We need the disc between hub and rim of a slow test vehicle's wheel, four a year.

Distances are outward from the tyre's mid-plane. The rim offers a flat flange at 2 mm, from 181 mm radius to 199 mm, where it curves up into the barrel. It has 32 holes for M5 on a 192 mm radius. The hub has a 162 mm pilot and a seat at 11 mm, 198 mm across. On an 89 mm radius it takes eight M8 and, between them, eight M5. A clamping ring 198 mm across lies on the other side.

The wheel carries 1.5 kN, up to 480 N m of drive torque, and about 360 N m of tilting when the tyre scrubs sideways. It runs in abrasive sand.

Hub seat and rim flange lie 9 mm apart, so the disc needs a step. Made as a cone from 104 to 180 mm radius, the step also stiffens the disc against the tilting load, which a flat sheet takes only in bending.

The cone starts outside the 198 mm clamping ring and ends just inside the rim's flange, so both bolted zones are flat. The outside is 198.5 mm in radius, half a millimetre short of the rim's bend. The centre hole is 162.4 mm and slips over the pilot.

Torque alone asks little: 480 N m at 99 mm radius in 4 mm sheet is 2 MPa of shear. The 4 mm is there for stiffness and for the bolts.

For four pieces, spinning 5052-H32 over a former is cheaper than a press tool, and it wastes less than turning from plate. Holes are drilled in a jig, and the disc is painted.

The part in CadQuery (millimetres):

```python
"""Wheel disc."""

import math
import cadquery as cq

CLEAR = {3: 3.4, 4: 4.5, 5: 5.5, 6: 6.6, 8: 9, 10: 10.5}
RIM_T = 2
RIM_BOLTS, RIM_BOLT_R = 32, 192
DISC_T, DISC_R, DISC_CONE, DISC_RISE = 4, 198.5, (104, 180), 9
HUB_D = 162
HUB_BOLTS = 8
HUB_BOLT_R = 89


def turned(*outline):
    """A section of (radius, z) points, to be revolved about z."""
    return cq.Workplane("XZ").polyline(outline).close()


def disc_line(depth):
    """From the centre hole outward, depth into the sheet from its inboard face."""
    slip = depth * math.tan(math.atan2(DISC_RISE, DISC_CONE[1] - DISC_CONE[0]) / 2)
    z = RIM_T + depth
    return [(HUB_D / 2 + 0.2, z + DISC_RISE), (DISC_CONE[0] + slip, z + DISC_RISE), (DISC_CONE[1] + slip, z), (DISC_R, z)]


def drills(radius, count, diameter, start=0):
    """A ring of round cutters, long enough to pass through the disc."""
    return (
        cq.Workplane("XY")
        .polarArray(radius, start, 360, count)
        .circle(diameter / 2)
        .extrude(RIM_T + DISC_RISE + DISC_T + 1)
    )


disc = (
    turned(*disc_line(0), *reversed(disc_line(DISC_T)))
    .revolve(360, (0, 0, 0), (0, 1, 0))
    .cut(drills(RIM_BOLT_R, RIM_BOLTS, CLEAR[5]))
    .cut(drills(HUB_BOLT_R, HUB_BOLTS, CLEAR[8]))
    .cut(drills(HUB_BOLT_R, HUB_BOLTS, CLEAR[5], 180 / HUB_BOLTS))
)

result = disc
```
